This piece carries the motor and the winding head on a tape winding machine's pedestal. Measure from the motor's axis and the head's rear plane, seen from the front.

- Pedestal: a notch 77.1 mm wide, 17 high and 20 deep from that plane, open below into the pedestal; its top is 37 mm below the axis, its left side at x -42. M5 screws from behind, at x -37.2 and 4.9, 45.5 mm below the axis, reach 10 mm in.
- Motor: 45 mm across, pilot 16 x 2, four M3 threads on a 25 mm circle. Its 20 mm shaft must reach 16 mm into the head.
- Head: 34 mm H7 bore; M3 threads at radius 25.6, at 0°, 36°, 72° and 200°; a 10 mm wire hole at radius 26, 315°. Its lead and the motor's go down into the pedestal.
- Motor cover: 55 mm bore, M3 screws at 160° and 340°, 5 mm from its front edge.

Hands push down or up with 40 N, 91 mm ahead of the notch's back, at x -40. 200 a year.

The motor's shaft works inside the head, so the shaft must be true to the head. The bracket is milled from 6061, with the head's pilot and the hole for the motor's pilot cut in one set-up.

The motor sits in a 46 mm well behind a web that ends 4 mm behind the head's plane, so the 20 mm shaft reaches the 16 mm asked. The 2 mm high pilot thickens the web to 6 mm under the countersunk motor screws.

The foot is 77 mm wide and fills the notch. Its M5 threads lie 8.5 mm above the lower edge, so a hand pulls them with 40 x 91/8.5 = 430 N. The two screws share it, and even one alone would bear only 430/14.2 = 30 MPa, which is light.

The head's screws go in from behind, beside the motor. A 13 mm riser, drilled up from the foot, takes both leads. A 54.7 mm spigot centres the motor cover and is cut away for screw heads and leads.

The part in build123d (millimetres):

```python
"""Motor bracket."""

import math
from build123d import *

def polar(r, angle, about=(0, 0)):
    return about[0] + r * math.cos(math.radians(angle)), about[1] + r * math.sin(math.radians(angle))


def heading(a, b):
    return math.degrees(math.atan2(b[1] - a[1], b[0] - a[0]))


CLEAR = {2.5: 2.9, 3: 3.4, 4: 4.5, 5: 5.5, 6: 6.6}
SUNK_HEAD = 2.24  # head diameter over thread diameter
SLIP = 0.02  # play of a locating fit
DRILL_POINT = 0.3  # length of a 118 degree point over its diameter
SHAFT_EDGE = 0.3
BASE_T = 10
FOOT_H = 7
DECK = FOOT_H + BASE_T
PED_H = 120
SEAM_EDGE = 0.3
PED_ROOF = 17
AXIS_X, AXIS_Z, HEAD_TILT = -3, 233.5, 15
MOTOR_REACH, MOTOR_ANGLE = 71.8, -41  # from the winding head's axis to the motor's
MOTOR_X, MOTOR_Z = polar(MOTOR_REACH, MOTOR_ANGLE - HEAD_TILT, (AXIS_X, AXIS_Z))
MOTOR_D = 45
MOTOR_PILOT = 16
MOTOR_SCREW_CIRCLE = 25
MOTOR_SCREWS = [polar(MOTOR_SCREW_CIRCLE / 2, 90 * k) for k in range(4)]
CUP_D = 59
CUP_WALL = 2
CUP_SCREW_ANGLES = (160, 340)
CUP_SCREW_IN = 5
BRACKET_T, BRACKET_LEFT, BRACKET_RIGHT = 20, 42, 35
BRACKET_WEB, PILOT_D, PILOT_H, SPIGOT_H = 4, 34, 2, 9
BRACKET_SCREWS = [(0, 111.5), (42, 111.5)]
BRACKET_HOLES = [(x - MOTOR_X, DECK + z - MOTOR_Z) for x, z in BRACKET_SCREWS]
BRACKET_FOOT = DECK + PED_H - PED_ROOF - MOTOR_Z
SPIGOT_D, MOTOR_WELL = CUP_D - 2 * CUP_WALL - 0.3, MOTOR_D + 1
HOUSING_SCREW_R, HOUSING_SCREW_ANGLES, HOUSING_SCREW_SEAT, HOUSING_SCREW_BORE = 25.6, (0, 36, 72, 200), 15.2, 6  # from behind, beside the motor
WIRE_R, WIRE_ANGLE, WIRE_HOLE, WIRE_RISER = 26, 315, 10, 13  # hole and riser pass the plugs
LEAD_SLOT_R, LEAD_SLOT_W, SPIGOT_GAP = 24, 9, 12
WIRE_AT = polar(WIRE_R, WIRE_ANGLE)
HEAD_SCREWS = [polar(HOUSING_SCREW_R, a) for a in HOUSING_SCREW_ANGLES]
FORWARD = Rot(90, 0, 0)
OUTWARD = Rot(0, 90, 0)
UP = (Align.CENTER, Align.CENTER, Align.MIN)
DOWN = (Align.CENTER, Align.CENTER, Align.MAX)


def level(points, z):
    return [Pos(*p, z) for p in points]


def track_of(points, width):
    """What a cutter of this width clears along the points."""
    with BuildSketch() as sketch:
        for a, b in zip(points, points[1:]):
            with Locations(((a[0] + b[0]) / 2, (a[1] + b[1]) / 2)):
                SlotCenterToCenter(math.dist(a, b), width, rotation=heading(a, b))
    return sketch.sketch


def drill(places, d, depth):
    """Holes that run from each place down its -Z."""
    with Locations(*places):
        Cylinder(d / 2, depth, align=DOWN, mode=Mode.SUBTRACT)


def drill_pointed(places, d, depth):
    drill(places, d, depth)
    with Locations(*places), Locations((0, 0, -depth)):
        Cone(0, d / 2, DRILL_POINT * d, align=DOWN, mode=Mode.SUBTRACT)


def countersink(places, d, depth):
    """Clearance holes for ISO 10642 screws."""
    drill(places, CLEAR[d], depth)
    with Locations(*places):
        Cone(d / 2, SUNK_HEAD * d / 2, (SUNK_HEAD - 1) * d / 2, align=DOWN, mode=Mode.SUBTRACT)


def turned(steps, start=0, edge=SHAFT_EDGE, lead_in=None):
    """A shaft along Z through (diameter, end) steps, chamfered at both ends; lead_in is a larger chamfer at the last."""
    with BuildPart() as shaft:
        for d, end in steps:
            with Locations((0, 0, start)):
                Cylinder(d / 2, end - start, align=UP)
            start = end
        for end, size in ((0, edge), (-1, lead_in or edge)):
            chamfer(shaft.edges().filter_by(GeomType.CIRCLE).sort_by(Axis.Z)[end], size)
    return shaft.part


def bracket_profile():
    r = CUP_D / 2
    left, right = (-BRACKET_LEFT, BRACKET_FOOT + PED_ROOF), (BRACKET_RIGHT, BRACKET_FOOT + PED_ROOF)
    tangents = [polar(r, heading((0, 0), p) + side * math.degrees(math.acos(r / math.hypot(*p)))) for p, side in ((left, -1), (right, 1))]
    with BuildSketch() as sketch:
        with BuildLine():
            Polyline(tangents[0], left, (left[0], BRACKET_FOOT), (right[0], BRACKET_FOOT), right, tangents[1])
            ThreePointArc(tangents[1], (0, r), tangents[0])
        make_face()
    return sketch.sketch


def lead_slot():
    return track_of([polar(MOTOR_D / 2 - LEAD_SLOT_W / 2, WIRE_ANGLE), polar(LEAD_SLOT_R, WIRE_ANGLE)], LEAD_SLOT_W)


def spigot_gaps():
    """For the motor's leads, and for the heads of the screws that hold the winding head."""
    gaps = [(WIRE_ANGLE, SPIGOT_GAP), *[(a, LEAD_SLOT_W) for a in HOUSING_SCREW_ANGLES]]
    return [track_of([polar(MOTOR_D / 2 - width / 2, a), polar(CUP_D / 2, a)], width) for a, width in gaps]


rear = -BRACKET_T - SPIGOT_H
with BuildPart() as bracket:
    extrude(bracket_profile(), BRACKET_T, dir=(0, 0, -1))
    chamfer(bracket.faces().filter_by(Axis.Z).edges(), SEAM_EDGE)
    add(turned([(SPIGOT_D, -BRACKET_T), (PILOT_D - SLIP, PILOT_H)], rear, SEAM_EDGE))  # spigot for the cover, pilot for the winding head
    drill([Pos(0, 0, -BRACKET_WEB)], MOTOR_WELL, -rear)
    Hole(MOTOR_PILOT / 2)
    countersink(level(MOTOR_SCREWS, PILOT_H), 3, PILOT_H + BRACKET_WEB)
    drill(level(HEAD_SCREWS, 0), CLEAR[3], BRACKET_T)
    drill(level(HEAD_SCREWS, -HOUSING_SCREW_SEAT), HOUSING_SCREW_BORE, -rear)
    drill([Rot(0, 0, a) * Pos(CUP_D / 2, 0, -BRACKET_T - CUP_SCREW_IN) * OUTWARD for a in CUP_SCREW_ANGLES], 3, 10)  # M3
    # the motor's leads come from behind, the winding head's from the front; both go down the riser
    extrude(Plane.XY.offset(-BRACKET_WEB) * lead_slot(), rear, mode=Mode.SUBTRACT)
    for gap in spigot_gaps():
        extrude(Plane.XY.offset(-BRACKET_T) * gap, -SPIGOT_H, mode=Mode.SUBTRACT)
    drill_pointed(level([WIRE_AT], 0), WIRE_HOLE, BRACKET_T / 2)
    drill_pointed([Pos(WIRE_AT[0], BRACKET_FOOT, -BRACKET_T / 2) * FORWARD], WIRE_RISER, WIRE_AT[1] - BRACKET_FOOT)
    drill(level(BRACKET_HOLES, 0), 5, BRACKET_T)  # M5

result = bracket.part
```
